Patients on a walking lift need something to hold, at their sides and in front of them.

- It is held at its middle in a bought clamp, 22.2 mm bore and 36 mm wide. That middle is the datum.
- A 6 mm screw passes through clamp and bar at the datum, square to the bar, at 74° to the plane in which the hands lie.
- Hands should find a grip about 240 mm to either side of the datum, and from there back to about 200 mm nearer the patient, where they can also rest inward.
- Foam grip tubes for a 22 mm bar, bought 570 mm long and trimmed to fit, must slide on from each end and start 22 mm from the datum.
- A bought ribbed plug then closes each end of the tube, so that no hand meets a cut edge.
- Overall width with foam: 600 mm at most.
- A patient may lean on any point with 300 N, downward.
- Indoors, wiped daily. 150 a year.

The clamp fixes the diameter, so wall and shape are left. One tube bent into an open rectangle gives a grip at both sides and in front of the patient, with no welds under the hands.

I use 22.2 × 2 mm S355. The worst place for 300 N is the middle of a rear bend, 221 mm out and 196 mm back. At the clamp's edge that bends the tube with 61 N m and twists it with 59 N m: 103 MPa and 50 MPa, together about 135 MPa.

All four bends have the same 66 mm radius, so the bender needs one tool, and the foam can slide round them. The ends stop 120 mm apart, which leaves both open for the foam, and then for plugs made for 22.2 × 2 mm tube. With foam the bar is 515 mm wide.

A 6.1 mm hole through the middle takes the clamp's screw. If the clamp slips, the screw still keeps the bar from turning. The bar is painted against wiping.

The part in CadQuery (millimetres):

```python
"""Handlebar."""

import cadquery as cq

POST_LEAN = 53
STEM_RISE = 10
STEM_LOCK_HOLE = 6.1
BAR_D, BAR_WALL, BAR_HALF, BAR_DEEP, BAR_R, BAR_GAP, BAR_TILT = 22.2, 2, 240, 215, 66, 60, 11  # 7/8 inch bar

path = (
    cq.Workplane("XY")
    .moveTo(-BAR_GAP, BAR_DEEP)
    .lineTo(-BAR_HALF + BAR_R, BAR_DEEP)
    .tangentArcPoint((-BAR_HALF, BAR_DEEP - BAR_R), relative=False)
    .lineTo(-BAR_HALF, BAR_R)
    .tangentArcPoint((-BAR_HALF + BAR_R, 0), relative=False)
    .lineTo(BAR_HALF - BAR_R, 0)
    .tangentArcPoint((BAR_HALF, BAR_R), relative=False)
    .lineTo(BAR_HALF, BAR_DEEP - BAR_R)
    .tangentArcPoint((BAR_HALF - BAR_R, BAR_DEEP), relative=False)
    .lineTo(BAR_GAP, BAR_DEEP)
)

bar = (
    cq.Workplane("YZ", origin=(-BAR_GAP, BAR_DEEP, 0))
    .circle(BAR_D / 2)
    .circle(BAR_D / 2 - BAR_WALL)
    .sweep(path)
)

# runs along the clamp's screw
lock_hole = (
    cq.Workplane("XZ")
    .circle(STEM_LOCK_HOLE / 2)
    .extrude(BAR_D, both=True)
    .rotate((0, 0, 0), (1, 0, 0), POST_LEAN + STEM_RISE + BAR_TILT)
)

result = bar.cut(lock_hole)
```
